Where a 21.94 mm piston rod leaves an 80 mm air cylinder, one part has to guide it, seal it and stop the piston. Measured from the cylinder's floor, the housing offers a 32 mm bore, 36 mm deep, that ends at a shoulder round a 25.5 mm hole. The piston's flat front face must be stopped 2.8 mm before it reaches the floor, so that air can get behind it, and may arrive with 3.5 kN at 7 bar. At the other end of the stroke a flat on the rod begins 6.5 mm beyond the floor, and the seal must never meet it. A rack on the rod adds up to 0.9 kN of side load. Lubrication is by grease only, at up to 80 °C. Plan for 600 a year.

Three duties on a greased steel rod point to tin bronze, CuSn12, turned in one piece and pressed in with sealant.

- **Length:** 38.8 mm fills the 36 mm bore and stands 2.8 mm out of the floor. That end is the piston's stop: 3,519 N on a 32/22 mm ring is 8 MPa, and the housing's shoulder takes the force, not the press fit.
- **Fit:** the outside is 32.065 mm. Pressing closes the bore by about half of the interference, so it is turned 0.03 mm over 22 mm.
- **Seal:** a 21.5 x 3 mm O-ring in a 4 mm groove of 27.1 mm root diameter, which gives about 14% squeeze. The groove lies 0.2 to 4.2 mm beyond the floor, 2.3 mm short of the rod's flat.
- **Guiding:** the remaining 34.8 mm of bore carries 900/(22 × 34.8) = 1.2 MPa on average.

A slim lead, 1.5 mm long, starts the bush in its bore.

CAD program (FreeCAD, mm):

```python
"""Rod bush. Pressed in with sealant. It guides and seals the rod; its end at z = 0 stops the piston. z runs into the housing's bore, and the cylinder's floor lies at z = 2.8."""

from math import radians
import FreeCAD as App
import Part
from FreeCAD import Vector

SWING = 125
MODULE = 2
TEETH = 26
PITCH_R = MODULE * TEETH / 2
STROKE = PITCH_R * radians(SWING)
MOUTH_X = -175
COVER_X = MOUTH_X + 8
COVER_T = 9.5
PISTON_X = COVER_X + COVER_T
PISTON_L = 17
ROD_D = 22
ROD_X = PISTON_X + PISTON_L
BUSH_D, BUSH_X, BUSH_END = 32, ROD_X + STROKE, -45
ROD_BUSH_FIT = 0.065
SEAL_SLOT = 4
ROD_SEAL_D = 27.1
ROD_SEAL_Z = 5


def turned(*points):
    """A profile of (radius, z), revolved about z."""
    corners = [Vector(x, 0, z) for x, z in points]
    profile = Part.Face(Part.makePolygon(corners + corners[:1]))
    return profile.revolve(Vector(0, 0, 0), Vector(0, 0, 1), 360)


def groove(r, root_d, z, width):
    """Profile points of a square groove about z, rising."""
    return [(r, z - width / 2), (root_d / 2, z - width / 2), (root_d / 2, z + width / 2), (r, z + width / 2)]


r, bore, length = (BUSH_D + ROD_BUSH_FIT) / 2, (ROD_D + ROD_BUSH_FIT / 2) / 2, BUSH_END - BUSH_X

result = turned((bore, 0), (r, 0), (r, length - 1.5), (r - 0.5, length), (bore, length), *groove(bore, ROD_SEAL_D, ROD_SEAL_Z, SEAL_SLOT)[::-1])
Part.show(result)
```
